The moving end of an energy chain has to travel with a tool plate although the chain runs behind and above it, on the far side of a bridge beam. The tool plate's upright face has four M5 threads, 80 mm apart across and 33 mm apart in height; from its upper pair, the chain's foot stands 224.5 mm higher, held by two M5 bolts 134.5 and 208.5 mm behind the face and 5 mm to one side of centre. Nothing may hang below the chain's foot by more than 100 mm behind the face, since the beam, a trough and the chain's lower run pass there; the tool's lines leave the chain sideways. The chain end weighs on it with about 20 N at up to 1.9 m/s, and 200 are built yearly.

One strip can reach from the plate to the chain, so I cut it from 4 mm stainless 304 and bend it; there is then no joint between its two ends to work loose. At 102 mm wide it spans the 80 mm screw pattern and stays stiff along the travel.

The strip rises flat on the tool plate, turns over with a 5 mm brake bend, and runs into a rolled arc of 300 mm radius that levels out under the chain's foot. It ends 232 mm behind the face, past the rear bolt.

The load is small: 20 N × 171.5 mm on the section through the screw holes, 91 × 4 mm, gives about 14 MPa.

A corner of 24 × 108 mm is cut away beside the chain's mouth, where the tool's lines come out. The bolt holes in the level part are drilled in a jig after forming, so bending errors don't shift them.

CAD program (CadQuery, mm):

```python
"""Strap. Rises from the tool plate and arches over the bridge to the Y chain's moving end.
Drawn lying down: x runs up from its lower edge, which is 42 mm below the upper screws, and y runs along the travel.
The tool plate's face is z = 0, and the chain lies toward -z."""

import math
import cadquery as cq

SPAN = 1380                 # between the centres of the two axes that carry the bridge beam
BRIDGE_X = 978              # rear face of the bridge beam
AXIS_W = 120
CLEAR = {4: 4.5, 5: 5.5, 6: 6.6, 8: 9}
SLIDE_TOP = 111.5
TOOL_T = 14
STRAP_HOLES = [(x, y) for x in (-40, 40) for y in (-44, -11)]
LINK_P = 22
CHAIN_R = 100
CHAIN_END_BLOCK = 12
LINK_BEND = math.degrees(LINK_P / CHAIN_R)
CHAIN_END_HOLE = 17
CHAIN_LIFT = 0.3
CHAIN_FOOT = 4                                  # under a moving end, so that the last link can dip at the stroke's end
TRAY_FLOOR = 12
Y_TRAY = dict(centre=932, z=232)
Y_CHAIN = dict(w=86, low=36, top=15, start=256)
BEND_LINKS = int(180 / LINK_BEND)
LOOP_H = LINK_P * sum(math.sin(math.radians(LINK_BEND * i)) for i in range(1, BEND_LINKS + 1))
ARM_T = 4
SHEET_CORNER = 2
ARM_BEND_R = 5
BRIDGE_Z = SLIDE_TOP + AXIS_W / 2               # middle of the bridge beam's height
TOOL_X = BRIDGE_X + SLIDE_TOP + TOOL_T          # tool face
Y_UPPER_Z = Y_TRAY["z"] + TRAY_FLOOR + CHAIN_LIFT + LOOP_H - CHAIN_FOOT
STRAP_W, STRAP_FOOT, STRAP_REACH, STRAP_SLOPE, STRAP_ARC_R, STRAP_NOTCH = 102, 2, 232, 18, 300, (108, 24)


def sin(degrees):
    return math.sin(math.radians(degrees))


def cos(degrees):
    return math.cos(math.radians(degrees))


def on_arc(centre, r, angle):
    return centre[0] + r * cos(angle), centre[1] + r * sin(angle)


def chain_holes(chain):
    return (chain["w"] - CHAIN_END_BLOCK) / 2


def upper_pivot(chain):
    """Where the moving end's pivot lies along its chain."""
    return chain["start"] + LINK_P * (chain["low"] - chain["top"] + sum(cos(LINK_BEND * i) for i in range(1, BEND_LINKS + 1)))


STRAP_Z = BRIDGE_Z + STRAP_FOOT
STRAP_TOP = Y_UPPER_Z - ARM_T - STRAP_Z
STRAP_SCREWS = [(BRIDGE_Z - y - STRAP_Z, x) for x, y in STRAP_HOLES]
STRAP_BOLTS = [(SPAN / 2 - upper_pivot(Y_CHAIN) + CHAIN_END_HOLE, Y_TRAY["centre"] - TOOL_X + side * chain_holes(Y_CHAIN))
               for side in (-1, 1)]

# centres of the tight bend and of the wide arc, in x and z
bend = (STRAP_TOP - ARM_BEND_R * cos(STRAP_SLOPE) - 2 * ARM_T * sin(STRAP_SLOPE) - STRAP_ARC_R * (1 - cos(STRAP_SLOPE)),
        -ARM_BEND_R)
arc = (STRAP_TOP - STRAP_ARC_R,
       -ARM_BEND_R * (1 - sin(STRAP_SLOPE)) - 2 * ARM_T * cos(STRAP_SLOPE) - STRAP_ARC_R * sin(STRAP_SLOPE))
bend_mid = (90 + STRAP_SLOPE) / 2
bend_outer, arc_outer = ARM_BEND_R + ARM_T, STRAP_ARC_R + ARM_T

# bent strip
strap = (
    cq.Workplane("XZ")
    .moveTo(0, 0)
    .lineTo(bend[0], 0)
    .threePointArc(on_arc(bend, ARM_BEND_R, bend_mid), on_arc(bend, ARM_BEND_R, STRAP_SLOPE))
    .lineTo(*on_arc(arc, STRAP_ARC_R, STRAP_SLOPE))
    .threePointArc(on_arc(arc, STRAP_ARC_R, STRAP_SLOPE / 2), on_arc(arc, STRAP_ARC_R, 0))
    .lineTo(STRAP_TOP, -STRAP_REACH)
    .lineTo(STRAP_TOP + ARM_T, -STRAP_REACH)
    .lineTo(*on_arc(arc, arc_outer, 0))
    .threePointArc(on_arc(arc, arc_outer, STRAP_SLOPE / 2), on_arc(arc, arc_outer, STRAP_SLOPE))
    .lineTo(*on_arc(bend, bend_outer, STRAP_SLOPE))
    .threePointArc(on_arc(bend, bend_outer, bend_mid), on_arc(bend, bend_outer, 90))
    .lineTo(0, ARM_T)
    .close()
    .extrude(STRAP_W / 2, both=True)
)

# notch
strap = strap.cut(
    cq.Workplane("XY")
    .box(ARM_T, STRAP_NOTCH[1], STRAP_NOTCH[0], centered=False)
    .translate((STRAP_TOP, STRAP_W / 2 - STRAP_NOTCH[1], -STRAP_REACH))
)

# sheet corners
strap = (
    strap.edges("%LINE")
    .filter(lambda edge: abs(edge.Length() - ARM_T) < 1e-4)
    .fillet(SHEET_CORNER)
)

# screw and bolt holes
screws = cq.Workplane("XY").pushPoints(STRAP_SCREWS).circle(CLEAR[5] / 2).extrude(ARM_T)
bolts = (
    cq.Workplane("YZ", origin=(STRAP_TOP, 0, 0))
    .pushPoints(STRAP_BOLTS)
    .circle(CLEAR[5] / 2)
    .extrude(ARM_T)
)

result = strap.cut(screws).cut(bolts)
```
